A servo motor needs a plate for its ratings on top of its housing, readable for the motor's life. The place for it is a smooth painted aluminium strip, 57 mm wide, between the housing's front edge and a warning label that starts 78 mm behind that edge. The surface reaches about 105 °C and is sprayed with coolant; 3,000 are needed a year.

Nothing loads this piece, so the question is only whether it stays on and stays legible. PET film, 0.2 mm thick, resists coolant and lies flat on the strip. Its adhesive has to be chosen for 105 °C.

At 38 mm along the motor and 26 mm across, it leaves 15.5 mm of strip free on either side, so it need not be placed exactly. The corners are rounded to 1 mm, because a sharp corner is the first place to lift.

A steel-rule die cuts the plain outline in one stroke.

The part in build123d (millimetres):

```python
"""Rating label."""

import math
from build123d import *

LABEL_T = 0.2
RATING_SIZE = (38, 26)
DOWN = (Align.CENTER, Align.CENTER, Align.MAX)
FLIP = (180, 0, 0)


def corners_of(length, width):
    return [(a * length / 2, b * width / 2) for a, b in ((1, 1), (-1, 1), (-1, -1), (1, -1))]


def outline(points):
    """A sketch through corners (x, y), given in order either way round; a third number rounds that corner."""
    with BuildSketch() as sketch:
        Polygon(*[p[:2] for p in points], align=None)
        for radius in sorted({p[2] for p in points if len(p) > 2}):
            spots = [p for p in points if p[2:] == (radius,)]
            fillet([v for v in sketch.vertices() if any(math.hypot(v.X - p[0], v.Y - p[1]) < 1e-5 for p in spots)], radius)
    return sketch.sketch


def drilled(diameter, depth):
    Cylinder(diameter / 2, depth, align=DOWN, mode=Mode.SUBTRACT)


def on_front(z, spots):
    return Locations(*[Location((x, y, z), FLIP) for x, y in spots])


RATING_LABEL = [(*p, 1) for p in corners_of(*RATING_SIZE)]
corners = RATING_LABEL
holes = []
thickness = LABEL_T

with BuildPart() as piece:
    extrude(outline(corners), thickness)
    for x, y, diameter in holes:
        with on_front(0, [(x, y)]):
            drilled(diameter, thickness)

result = piece.part
```
